We need the folding blade for the drone rotors that turn anticlockwise, seen from above. It pivots 38 mm from the rotor's axis on a 6 mm screw, in a bronze bush 8 mm outside and 8 mm long. In the hub's 12 mm gap, ground shims above and below and two disc springs over the upper one leave 9.6 mm for its root. Folded by at least 90° either way, it stops against a hub block 28 mm wide, whose end lies 14 mm inward of the pivot and whose corners are rounded to 4 mm. Neighbouring rotors stand 846 mm apart and their discs may not touch. Two blades lift 80 N at 2,400 rpm on at most 4.1 N m, and 148 N at peak. At 3,400 rpm each pulls on its pivot with about 1.9 kN, and flight at 15 m/s bends the root once a turn. They get wet. A year takes 240, and a mould is allowed.

Stiffness, fatigue and damp decide the material. PPS with 40% glass stays stiff when wet, and moulding lays many of its fibres along the blade.

The blade reaches 367 mm from its pivot, which leaves 35 mm between discs. Its chord shrinks from 77 to 32 mm, and its twist follows one helix of 380 mm pitch, since steeper outer sections would stall and overload the motor. The leading edge is raised and coned by 1.5°, so that spin takes much of the thrust's bending off the root.

The eye is 16 mm across. Beside the bush's hole it has 8 × 9.6 mm of section, so 1.9 kN makes about 25 MPa on average. A tongue 14.6 mm wide carries the bending from the eye into the flare. Solid, it would mould with voids, so a recess in each side leaves two ribs.

The shank is 24 mm wide and meets the hub's corner at 99°. Root life is still to be tested.

The part in CadQuery (millimetres):

```python
"""Blade CCW."""

import cadquery as cq
from math import pi, radians, tan


def tand(angle):
    return tan(radians(angle))


LEAD = 0.5  # lead-in chamfers
PIVOT_R = 38
JAW_GAP = 12
WASHER_T = 0.5
DISC_GAP = 1.4  # two discs in series press with 250 N, which gives each pivot 0.5 N m of friction; the gap may stray 0.3 either way
ROOT_T = JAW_GAP - 2 * WASHER_T - DISC_GAP
SHANK_HALF, SHANK_T, EYE_D, BLADE_EDGE = 12, 4.5, 16, 1
EYE_BORE = 8.05
BLADE_PITCH = 380  # one helix from root to tip: steeper outer sections would stall and overload the motor
BLADE_RISE, BLADE_CONE = 6, 1.5  # the leading edge is raised, so that spin takes most of the thrust's bending off the root


def wing_section(x, front, back, thick, camber):
    z = BLADE_RISE + x * tand(BLADE_CONE)
    return x, front, z, back, z - (front - back) * BLADE_PITCH / (2 * pi * (PIVOT_R + x)), thick, camber


BLADE_ROOT = [(-12, 4, 0, -4, 0, 3.2, 0), (-10, 7, 0, -7, 0, 4, 0), (-7, 10, 0, -10, 0, 4.4, 0), (-3, 11.7, 0, -11.7, 0, SHANK_T, 0),
              *((x, SHANK_HALF, 0, -SHANK_HALF, 0, SHANK_T, 0) for x in (2, 8, 14))]
BLADE_WING = [wing_section(*row) for row in ((70, 16, -51, 4.8, 4), (130, 16, -44, 4.3, 4), (190, 15, -37, 3.7, 3), (250, 14, -31, 3.1, 3), (310, 13, -25, 2.5, 2), (367, 12, -20, 2, 1))]
BLADE_FLARE = [BLADE_ROOT[-1], (28, 13, 2, -17, -4, 4.6, 1), (42, 14, 4, -26, -11, 4.7, 2), (56, 15, 6, -38, -20, 4.8, 3), BLADE_WING[0]]
TONGUE_W, TONGUE_DRAFT = 14.6, 0.2
TONGUE = list(zip([*BLADE_ROOT[-3:], *BLADE_FLARE[1:3]], (ROOT_T, ROOT_T, 9, 6, 2)))  # its thickness at each section
RECESS_X, RECESS_L, RECESS_W, RECESS_WEB = 6.8, 50, 9, 4.2  # a solid tongue would mould with voids, so a recess in each side leaves two ribs
RECESS_R, RECESS_BLEND, RECESS_DRAFT = 2, 1.5, 3


def blade_point(row, t, side):
    """On a section, t of the way from the leading to the trailing edge; side 1 is the back, -1 the face, 0 the mean line."""
    x, y0, z0, y1, z1, thick, camber = row
    foil = min(max((x - BLADE_ROOT[-1][0]) / 40, 0), 1)  # the oval shank turns into an aerofoil
    arch = 4 * t * (1 - t)
    swell = (1 - foil) * (1 - (2 * t - 1) ** 4) + foil * 6.75 * t * (1 - t) ** 2 * 0.6 + foil * arch * 0.43
    return cq.Vector(x, y0 + (y1 - y0) * t, z0 + (z1 - z0) * t + camber * arch + side * (BLADE_EDGE + (thick - BLADE_EDGE) * swell) / 2)


def blade_section(row):
    steps = [k / 10 for k in range(11)]
    back, face = ([blade_point(row, t, side) for t in steps] for side in (1, -1))
    return cq.Wire.assembleEdges([
        cq.Edge.makeSpline(back, parameters=steps),
        cq.Edge.makeLine(back[-1], face[-1]),
        cq.Edge.makeSpline(face[::-1], parameters=steps),
        cq.Edge.makeLine(face[0], back[0]),
    ])


def tongue_section(row, thick):
    """Drafted both ways from the blade's mean line."""
    front, back = (blade_point(row, (row[1] - y) / (row[1] - row[3]), 0) for y in (TONGUE_W / 2, -TONGUE_W / 2))
    up, down = (cq.Vector(0, -TONGUE_DRAFT, z) for z in (thick / 2, -thick / 2))
    return cq.Wire.makePolygon([front, front + up, back - down, back, back - up, front + down], close=True)


def tongue_recess():
    outline = cq.Sketch().rect(RECESS_L, RECESS_W).vertices().fillet(RECESS_R).reset()
    return (
        cq.Workplane("XY", origin=(RECESS_X + RECESS_L / 2, 0, RECESS_WEB / 2))
        .placeSketch(outline)
        .extrude(ROOT_T / 2, taper=-RECESS_DRAFT)
        .faces("<Z").edges().fillet(RECESS_BLEND)
    )


eye = (
    cq.Workplane("XZ")
    .polyline([(0, 1), (EYE_D / 2 + 0.2, 1), (EYE_D / 2, ROOT_T / 2), (0, ROOT_T / 2)])
    .close()
    .revolve(360, (0, 0, 0), (0, 1, 0))
)
bore = (
    cq.Workplane("XZ")
    .polyline([
        (0, -ROOT_T / 2),
        (EYE_BORE / 2, -ROOT_T / 2),
        (EYE_BORE / 2, ROOT_T / 2 - LEAD),
        (EYE_BORE / 2 + LEAD, ROOT_T / 2),
        (0, ROOT_T / 2),
    ])
    .close()
    .revolve(360, (0, 0, 0), (0, 1, 0))
)
recess = tongue_recess()

tongue = cq.Solid.makeLoft([tongue_section(row, thick) for row, thick in TONGUE], True)
blade = (
    cq.Workplane(obj=tongue)
    .union(eye)
    .union(eye.mirror("XY"))
    .cut(recess)
    .cut(recess.mirror("XY"))
)
for rows in (BLADE_ROOT, BLADE_FLARE, BLADE_WING):
    blade = blade.union(cq.Workplane(obj=cq.Solid.makeLoft([blade_section(row) for row in rows])))

result = blade.cut(bore)
```
